A track's return roller turns on a bearing at the end of a fixed axle, and something must keep that bearing the right distance from the frame. The frame plate's outer face is the datum. The bearing's inner ring starts 7.1 mm further out; it has a 15 mm bore and its face is about 21 mm across. The axle is 14.98 mm in diameter.

A nut at the axle's end clamps inner ring, your piece and plate together with up to 15 kN. The roller turns close round it, with a circlip that leaves a 30 mm opening, except at its two lugs, which reach in to about 13 mm from the axis. Expect mud and water. We use 960 a year.

It is a plain spacer, 7.1 mm long, that passes the nut's force from the bearing's inner ring to the plate.

The bore is 15.2 mm, so it slips over the axle by hand. The outside is 21 mm: it covers the inner ring's face without touching the seal or the outer ring, and clears the circlip's ring by more than 4 mm and its two lugs by about 2.5 mm. With 0.3 mm chamfers on the outer edges, 145 mm2 of face is left, and 15 kN presses it with 103 MPa. Cold-drawn steel bears that easily.

At 960 a year it suits bar-fed turning, so I choose free-cutting steel 11SMnPb30, faced and parted off in one chucking. Zinc plating keeps the mud from rusting it.

The part in build123d (millimetres):

```python
"""Roller collar. z runs outward from the middle of the track; the plate's outer face is at z = 34."""

from build123d import *

WHEEL_SEAT = 57
FRAME_GAP = 29
PLATE_T = 5
B3202 = (15, 35, 15.9)


def outline(points):
    """A face through (x, y) or (x, y, corner radius)."""
    if sum(a[0] * b[1] - b[0] * a[1] for a, b in zip(points, [*points[1:], points[0]])) < 0:
        points = points[::-1]
    face = Face(Wire.make_polygon([p[:2] for p in points]))
    for x, y, r in (p for p in points if len(p) == 3):
        face = face.fillet_2d(r, [face.vertices().sort_by_distance((x, y, 0))[0]])
    return face


def half_section(points):
    """The (radius, z) section of a turned piece."""
    return Plane.XZ * outline(points)


def ring_section(bore, d, z0, z1, lead=0.5):
    """A sleeve with its outer edges chamfered."""
    return half_section([(bore / 2, z0), (d / 2 - lead, z0), (d / 2, z0 + lead), (d / 2, z1 - lead), (d / 2 - lead, z1), (bore / 2, z1)])


with BuildPart() as collar:
    revolve(ring_section(15.2, 21, FRAME_GAP + PLATE_T, WHEEL_SEAT - B3202[2], 0.3))

result = collar.part
```
